This piece turns a motor shaft's rotation into the 20 mm stroke of a dry-running air piston, and balances it. Datum: shaft axis and the rod's middle plane; outboard is positive.

The shaft is 15 mm in diameter, with a shoulder at -7 mm. A 5 x 5 x 20 key lies from -2 to 18 mm, its top 9.5 mm from the axis, on the side of the crank throw. A fan hub seats against your outer face at 20.5 mm. The rod's bearing has a 40 mm bore and lies from -6 to 6 mm; the rod's eye reaches 6.5 mm. The housing leaves 70 mm radius free. A hex key can reach in from the side at 14 mm.

The rod pushes with up to 4.0 kN at 1,400 rpm, and the motor gives up to 26 Nm. Rod and piston act like about 300 g at the crank pin. We need 6,000 a year, two per pump.

Turning an offset journal and a counterweight from bar would waste most of the bar. At 6,000 a year a press tool pays, so the piece is sintered steel, pressed in three levels: journal, shoulder and weight. The bore is then reamed and the journal ground.

The 40 mm journal stands 10 mm off the shaft's axis. That leaves only 2.5 mm of wall on the far side of the bore, so the keyway lies on the thick side. An M8 set screw at 14 mm presses on the key and holds the piece along the shaft.

A 46 mm diameter shoulder stops the bearing at 6 mm. The counterweight starts at 7.5 mm, 1 mm clear of the rod's eye, and is 13 mm thick with a radius of 46 mm. After the journal's own offset is taken off, it gives about 3,000 g·mm, which matches 300 g at 10 mm. A 1 mm lead-in helps the bearing on.

The model, in OpenSCAD:

```openscad
// Eccentric.

$fn = 96;
eps = 0.01;

THROW = 10;
ROD_BEARING = [40, 62, 12];
JOURNAL_D = 15;
SEAT_X = -7;
WEIGHT_X = 20.5;
SET_X = 14;
KEY = [20, 5, 5];
KEY_FLOOR = 4.5;

ECCENTRIC_STEPS = [SEAT_X, ROD_BEARING[2] / 2, ROD_BEARING[2] / 2 + 1.5, WEIGHT_X];
SHOULDER_R = 23;
WEIGHT_R = 46;  // the counterweight balances the piston too, so that the pump doesn't rock on its mounts
JOURNAL = [
    [ROD_BEARING[0] / 2 - 0.3, SEAT_X],
    [ROD_BEARING[0] / 2 + 0.005, SEAT_X + 1],
    [ROD_BEARING[0] / 2 + 0.005, ECCENTRIC_STEPS[1]]
];  // with a lead-in for the bearing

module journal() {
    translate([0, THROW, 0])
        rotate_extrude()
            polygon(concat([[0, SEAT_X]], JOURNAL, [[0, ECCENTRIC_STEPS[1]]]));
}

module shoulder() {
    translate([0, THROW, ECCENTRIC_STEPS[1]])
        cylinder(r = SHOULDER_R, h = WEIGHT_X - ECCENTRIC_STEPS[1]);
}

module weight() {
    weight_height = WEIGHT_X - ECCENTRIC_STEPS[2];
    translate([0, 0, ECCENTRIC_STEPS[2]])
        linear_extrude(height = weight_height)
            intersection() {
                circle(r = WEIGHT_R, $fn = 192);
                polygon([
                    [-50, -8], [-SHOULDER_R, THROW], [SHOULDER_R, THROW],
                    [50, -8], [50, -50], [-50, -50]
                ]);
            }
}

// bore with its keyway
key_top = KEY_FLOOR + KEY[2] + 0.3;

module bore() {
    linear_extrude(height = 60, center = true) {
        circle(d = JOURNAL_D);
        translate([0, key_top / 2])
            square([KEY[1] + 0.04, key_top], center = true);
    }
}

// Threads stand at their major diameter
module set_screw() {
    translate([0, THROW + SHOULDER_R + eps, SET_X])
        rotate([90, 0, 0])
            cylinder(d = 8, h = THROW + SHOULDER_R - 5 + eps);
}

difference() {
    union() {
        journal();
        shoulder();
        weight();
    }
    bore();
    set_screw();
}
```
